Below a vacuum interrupter, a moving copper stem ends in an M12 stud. A nut clamps a flexible copper link to the stem with 40 N m. None of that torque may twist the stem, because a thin bellows is brazed to it. Your part sits between link and nut and gives a tool something to hold.

Use the stud's axis as datum. The conical washer under the nut is 29 mm outside and 13 bore. The link is 84 mm wide, and its foils bend downward 16 mm in front of the axis. All this moves inside a round cavity of 94 mm. The tool is a tube with two opposite prongs that rise from below, outside the link's width; they fit slots 10 mm wide.

The part stays in place and lifts 9 mm with the stem at each closing. 6,000 a year.

A flat strip across the cavity can reach both prongs, so this is laser-cut from 3 mm S355, tumbled and zinc-plated.

Its length is 90 mm with ends curved to that diameter, which leaves 2 mm to the cavity. Its width is 30 mm: the 29 mm washer bears fully, and the edge stays 1 mm short of the foils' bend. The hole is 13 mm.

Each end has a notch 10 mm wide whose root lies 41 mm from the axis. The link's edge is at 42 mm, so a prong passing outside the link lands fully in the notch.

At 40 N m each prong pushes with 40 / (2 x 0.043 m) = 465 N. Outside the link's edge the flank offers about 2.7 x 3 mm, so that is 57 MPa, far below yield. The outer corners are rounded to 3 mm.

CAD program (build123d, mm):

```python
"""Holding plate. Clamped to the stem with the foil link. A tube with two prongs, screwed to the housing round the cavity, holds its notches while the nut is tightened, and then the rod that lifts the stem, so that no torque reaches the bellows."""

import math
from build123d import *

FOIL_PLAN_D = 90
CONICAL_WASHER = (29, 13, 3)
HOLDING_PLATE_W, HOLDING_PLATE_T, HOLDING_NOTCH = 30, 3, (41, 10)  # the root and the width of its notches
CUT = Mode.SUBTRACT
UP = (Align.CENTER, Align.CENTER, Align.MIN)


def outline(points):
    """A face through corners (u, v) or (u, v, radius)."""
    corners = []
    for before, here, after in zip(points[-1:] + points[:-1], points, points[1:] + points[:1]):
        p = Vector(here[:2])
        if len(here) < 3:
            corners.append((p, None, p))
            continue
        a, b = (Vector(before[:2]) - p).normalized(), (Vector(after[:2]) - p).normalized()
        half = math.acos(a.dot(b)) / 2
        run = here[2] / math.tan(half)
        corners.append((p + a * run, p + (a + b).normalized() * here[2] * (1 / math.sin(half) - 1), p + b * run))
    edges = []
    for (start, middle, end), following in zip(corners, corners[1:] + corners[:1]):
        if middle is not None:
            edges.append(Edge.make_three_point_arc(start, middle, end))
        if (following[0] - end).length > 1e-6:
            edges.append(Edge.make_line(end, following[0]))
    return Face(Wire(edges))


def oblong(u0, u1, v0, v1, radius=0):
    return outline([(u, v, radius) if radius else (u, v) for u, v in ((u0, v0), (u1, v0), (u1, v1), (u0, v1))])


def panel(middle, size, radius=0):
    return oblong(middle[0] - size[0] / 2, middle[0] + size[0] / 2, middle[1] - size[1] / 2, middle[1] + size[1] / 2, radius)


def slab(face, start, end, mode=Mode.ADD, on=Plane.XY):
    """Extrudes a sketch from start to end along the normal of its plane."""
    extrude(on.offset(start) * face, amount=end - start, dir=on.z_dir, mode=mode)


def disc(d, start, end, *places, mode=Mode.ADD, on=Plane.XY):
    with Locations(*[on.location * Pos(u, v, start) for u, v in places or [(0, 0)]]):
        Cylinder(d / 2, end - start, align=UP, mode=mode)


def drill(d, *places, on=Plane.XY):
    disc(d, -700, 700, *places, mode=CUT, on=on)


root, width = HOLDING_NOTCH
with BuildPart() as part:
    slab(panel((0, 0), (2 * FOIL_PLAN_D, HOLDING_PLATE_W)), 0, HOLDING_PLATE_T)
    disc(FOIL_PLAN_D, 0, HOLDING_PLATE_T, mode=Mode.INTERSECT)
    fillet(part.edges().filter_by(Axis.Z).filter_by(lambda e: abs(e.center().Y) > width), 3)
    for s in (-1, 1):
        slab(oblong(s * root, s * FOIL_PLAN_D, -width / 2, width / 2, 1), 0, HOLDING_PLATE_T, CUT)
    drill(CONICAL_WASHER[1])

result = part.part
```
